Two of these hold a malt mill's end plates apart and stand on its base plate. That makes 2,000 a year. Datum: the housing's middle, at its underside.

The end plates are 15 mm thick and their inner faces must stand 173.5 mm apart. Each has 8.4 mm holes for M8 x 30 screws, 46 mm to either side of the middle, 10 and 70 mm up. The base plate is 4 mm thick, with holes for M6 x 16 screws 46 mm to the side and 50 mm either way along the housing.

Inside, rubber rings on the rollers reach 37.4 mm from the middle. Above, the hopper's 45 degree slopes must rest on an edge 38.5 mm out and 80 mm up.

The walls carry the hopper with 3 kg of malt and pass 10 N m of drive torque to the base. The crushing force stays in the end plates. Dry malt dust is everywhere.

With the crushing force kept out of the walls, threads and spacing decide the shape. The torque puts only 10 / 0.092 = 109 N on each wall.

I use 80 x 15 mm bar in aluminium 6061-T6, sawn and then faced to 173.5 mm. Both walls must be equally long, or the end plates won't stand parallel. Centred on the screws, 15 mm puts the inner face at 38.5 mm. That is where the hopper needs its edge, and it clears the rings by 1.1 mm. It also leaves 3.5 mm of metal on either side of an M8 thread.

The M8 screws reach 15 mm into the ends, so the threads are 18 mm deep. The M6 screws reach 12 mm into the underside, so those are 15 mm deep. Every hole is drilled 4 mm deeper than its thread, as room for chips.

The model, in CadQuery:

```python
"""Side wall. The origin is the middle of its own underside, 46 mm to the side of the housing's middle."""

import cadquery as cq

M6, M8 = 6, 8
TAP_DRILL = {M6: 5, M8: 6.8}
CHIP_ROOM = 4
FLANGE_T = 1
ROLLER_L = 171
END_FLOAT = 0.5
BAR_T, BAR_H = 15, 80
WALL_L = ROLLER_L + END_FLOAT + 2 * FLANGE_T
SCREW_HEIGHTS = (10, 70)
WALL_THREAD = 18
BASE_SCREW_Y = 50
BASE_THREAD = 15
SIDES = (-1, 1)


def tapped(d, depth):
    """A blind tapped hole down from z = 0, drilled deeper than its thread."""
    drill_r = TAP_DRILL[d] / 2
    drilled = depth + CHIP_ROOM
    return (
        cq.Workplane("XZ")
        .polyline([
            (0, 0),
            (d / 2, 0),
            (d / 2, -depth),
            (drill_r, -depth),
            (drill_r, -drilled),
            (0, -drilled - 0.18 * TAP_DRILL[d]),
        ])
        .close()
        .revolve(360, (0, 0), (0, 1))
    )


wall = cq.Workplane("XY").box(BAR_T, WALL_L, BAR_H, centered=(True, True, False))
for s in SIDES:
    end_hole = tapped(M8, WALL_THREAD).rotate((0, 0, 0), (1, 0, 0), -90 * s)
    for h in SCREW_HEIGHTS:
        wall = wall.cut(end_hole.translate((0, s * WALL_L / 2, h)))
    base_hole = tapped(M6, BASE_THREAD).rotate((0, 0, 0), (1, 0, 0), 180)
    wall = wall.cut(base_hole.translate((0, s * BASE_SCREW_Y, 0)))

result = wall
```
